Inside each pod of a combat robot, four posts hold a plate that carries the battery, the electrics and one bearing of the chain drive. Eight posts are needed a year. The two plates they join are parallel, with 74 mm between their facing surfaces. Each has a round recess for the post, 16 mm in diameter and 2 mm deep, with a hole for a countersunk M6 screw through its centre. In a hard ram, the battery's inertia and the chain's pull together push the far end of a post sideways with about 400 N. The post must locate the plate as well as carry it, because the bearing has to stay in line.

The post enters both recesses, so it is 74 + 2 + 2 = 78 mm long. At 15.95 mm diameter it has 0.05 mm of play in them. The recesses then locate the plate and take the side load, and the screws only clamp.

If the post had to stand as a cantilever, 400 N × 74 mm = 29.6 N m would bend it at the fixed plate. There the M6 thread has hollowed it, and the stress is 76 MPa. That is well within 6061-T6, so steel would only add weight.

Each end has an M6 thread 16 mm deep. Chamfers of 0.5 mm help the post into its recess. It is turned over its whole length in one hold between collet and tailstock, so both ends share one axis.

CAD program (CadQuery, mm):

```python
"""Pillar."""

import cadquery as cq

PITCH = {3: 0.5, 4: 0.7, 5: 0.8, 6: 1, 8: 1.25, 10: 1.5}
TAP_DRILL = {3: 2.5, 4: 3.3, 5: 4.2, 6: 5, 8: 6.8, 10: 8.5}
LEAD_IN = 0.5
SEAT_DEPTH = 2
END_THREAD = 16
SEAT_PLAY = 0.05
BRIDGE_Z = 74
PILLAR_D = 16


def drill_depth(size, thread):
    return thread + 3 * PITCH[size]


def tapped(body, end, size, thread):
    """A blind thread, with the tap drill's run-out under it."""
    return (
        body.faces(end)
        .workplane(origin=(0, 0, 0))
        .cboreHole(TAP_DRILL[size], size, thread, drill_depth(size, thread))
    )


pillar = (
    cq.Workplane("XY", origin=(0, 0, -SEAT_DEPTH))
    .circle((PILLAR_D - SEAT_PLAY) / 2)
    .extrude(BRIDGE_Z + 2 * SEAT_DEPTH)
    .faces("<Z or >Z")
    .edges()
    .chamfer(LEAD_IN)
)
pillar = tapped(pillar, ">Z", 6, END_THREAD)
pillar = tapped(pillar, "<Z", 6, END_THREAD)

result = pillar
```
